Inside the robot's head, a platform on two masts has to hold the laser scanner steady and carry the cameras' supports.

Origin: the head's axis, y rearward. The masts, 30 x 30 with M8 threads in their cores, end under the platform at (±30, 20). The scanner, 0.3 kg, is centred at (0, -28) on four M3 screws, 40 apart; it is blind for 45 degrees either side of straight back. Two pillars with M5 threads stand at (±42, 42). A rain gutter hangs underneath on three M4 screws on a 134 circle, at 30, 150 and 270 degrees from +x toward +y; it catches water between radii of 67.5 and 94.5. Six leads go down through two seals, each for a 20 mm hole in 3 mm sheet.

The shell lifts off over all this through a 170 bore. Five a year.

A round plate of 150 across answers two demands at once: its edge, at a radius of 75, drips into the gutter, and the shell's 170 bore passes it with 10 to spare all round.

It is laser-cut from 5052-H32, 3 mm thick to suit the cable seals, and anodised black. All fixings are plain holes, since masts, pillars, scanner and gutter bring their own threads.

Stiffness is what the scanner needs. It hangs 48 ahead of the masts and weighs 3 N. Counting only a strip 60 wide, the plate tilts by 3 x 48² / (2 x 70,000 x 135) = 0.0004 rad, about 0.02 degrees, which doesn't disturb a level scan.

The two seals lie on the centreline at 22 and 50 behind the axis. That is straight behind the scanner, so the leads that rise there stay in its blind sector.

CAD program (OpenSCAD, mm):

```openscad
// Sensor plate.

$fn = 96;

sheet = 3;
mast_x = 30;
mast_v = 20;
// ISO 273 clearance holes
clear_m3 = 3.4;
clear_m4 = 4.5;
clear_m5 = 5.5;
clear_m8 = 9;
grommet_hole = 20;
sensor_plate_d = 150;
sensor_seals = [22, 50];
scanner_v = -28;
scanner_holes = 40;
pillar_at = 42;
gutter_pcd = 134;

function grid(pitch, at = [0, 0]) =
    [for (i = [1, -1], j = [1, -1]) [at[0] + i * pitch[0] / 2, at[1] + j * pitch[1] / 2]];

function ring(diameter, count = 4, start = 45) =
    [for (k = [0 : count - 1]) diameter / 2 * [cos(start + k * 360 / count), sin(start + k * 360 / count)]];

gutter_screws = ring(gutter_pcd, 3, 30);

module holes(diameter, places) {
    for (p = places)
        translate(p) circle(d = diameter);
}

linear_extrude(height = sheet)
    difference() {
        circle(d = sensor_plate_d, $fn = 192);
        holes(clear_m8, [[mast_x, mast_v], [-mast_x, mast_v]]);
        holes(clear_m5, [[pillar_at, pillar_at], [-pillar_at, pillar_at]]);
        holes(clear_m3, grid([scanner_holes, scanner_holes], [0, scanner_v]));
        holes(clear_m4, gutter_screws);
        holes(grommet_hole, [for (v = sensor_seals) [0, v]]);
    }
```
